- Lines the charging opening at the rear of a mobile robot and leaves the dock's plug a clear way to the socket.
- Datum: the opening's centre, on the panel's inner face, 144 mm above the floor.
- Panel: opening 100 wide × 76 high. The inner face is curved to a radius of 524 and leans 2.6°. Nothing may show on the outside but the opening itself.
- Socket: its front face is 26 mm inside the datum, with a mouth 50 × 46. It floats by up to 2.5 mm sideways and in height, and must not be touched.
- The plug's nose is 40 × 36 and may arrive 4 mm off either way. One that misses pushes with 100 N.
- Indoors, dusty; plugged in several times a day.
- Needed: 2,000 a year.

The plug needs a clear way in, so the bezel is a funnel that opens from 66 × 58 at its floor to about 92 × 73 at the panel. The window in the floor is 58 × 52. A nose that is 4 mm off still passes with 5 mm to spare sideways and 4 in height, and the socket's mouth has 4 mm free at each side and 3 above and below.

I mould it in ABS. The floor is 2.5 mm thick and the flange 2.35, and the sides thin evenly from about 3.3 at the floor to 2.4 at the panel. The sloping sides double as draft, and inside corners are rounded to 1.5.

An 8 mm flange round the funnel follows the panel's curve and lean, 0.15 mm short of it for adhesive, so it is bonded from behind and no screw shows. The lap is about 116 × 92 − 100 × 76 = 3,070 mm², so a 100 N push at the centre pulls on the bond at 0.03 MPa. A nose that misses strikes to one side: at the funnel's rim, 46 mm off centre, it adds 100 × 46 × 58 / 5.63 million mm⁴ = 0.05 MPa at the lap's edge. That makes 0.08 MPa, still little beside the several MPa that a structural adhesive holds. The floor's back stays 1.5 mm clear of the socket.

CAD program (CadQuery, mm):

```python
"""Charge bezel.

The origin lies on the floor, on the axis of the panel's curve, with z up. The bezel is drawn as if at the robot's front,
facing -y, and is turned half round to fit the rear; the brief's datum is at (0, -524, 144).
"""

import math
import cadquery as cq

HEIGHT = 275
WALL = 3.5
COVER_Z0 = 30
COVER_R = 533
COVER_DRAFT = 2.6
BOND = 0.15
MOULD_R = 1.5
CHARGE_RECESS = (100, 76, 144)
BEZEL_Y, BEZEL_WALL, BEZEL_FLANGE = 502, 2.5, 8


def rounded(length, width, radius):
    """A rectangle with rounded corners."""
    return cq.Sketch().rect(length, width).vertices().fillet(radius)


def front(y, z):
    """A workplane that looks outward at the front, with y up."""
    return cq.Workplane("XZ", origin=(0, -y, z))


def end_wall(inset):
    """The cone of an end panel's wall."""
    height = HEIGHT - COVER_Z0
    radius = COVER_R - inset
    top = radius - height * math.tan(math.radians(COVER_DRAFT))
    return cq.Workplane(obj=cq.Solid.makeCone(radius, top, height, cq.Vector(0, 0, COVER_Z0)))


def funnel(recess, window, grow):
    y0, y1 = BEZEL_Y - grow, COVER_R - 5
    inner = rounded(window[0] + 8 + 2 * grow, window[1] + 6 + 2 * grow, 5 + grow)
    outer = rounded(recess[0] + 2 * grow, recess[1] + 2 * grow, 5 + grow)
    return (
        front(y0, recess[2])
        .placeSketch(inner, outer.moved(cq.Location(cq.Vector(0, 0, y1 - y0))))
        .loft()
        .faces(">Y")
        .edges()
        .fillet(MOULD_R + grow)
    )


CHARGE_WINDOW = (58, 52)
recess = CHARGE_RECESS
window = CHARGE_WINDOW

frame = (
    front(BEZEL_Y, recess[2])
    .placeSketch(rounded(recess[0] + 2 * BEZEL_FLANGE, recess[1] + 2 * BEZEL_FLANGE, 10))
    .extrude(COVER_R - BEZEL_Y)
    .cut(end_wall(WALL + BEZEL_WALL))
    .union(funnel(recess, window, BEZEL_WALL))
    .intersect(end_wall(WALL + BOND))
)

# The inside corner where the funnel meets the back of the flange
frame = frame.edges(
    cq.selectors.BoxSelector((-56, -526, recess[2] - 44), (56, -515, recess[2] + 44), boundingbox=True)
).fillet(MOULD_R)

opening = front(BEZEL_Y - 5, recess[2]).placeSketch(rounded(*window, 3)).extrude(6)
frame = frame.cut(funnel(recess, window, 0)).cut(opening)

result = frame
```
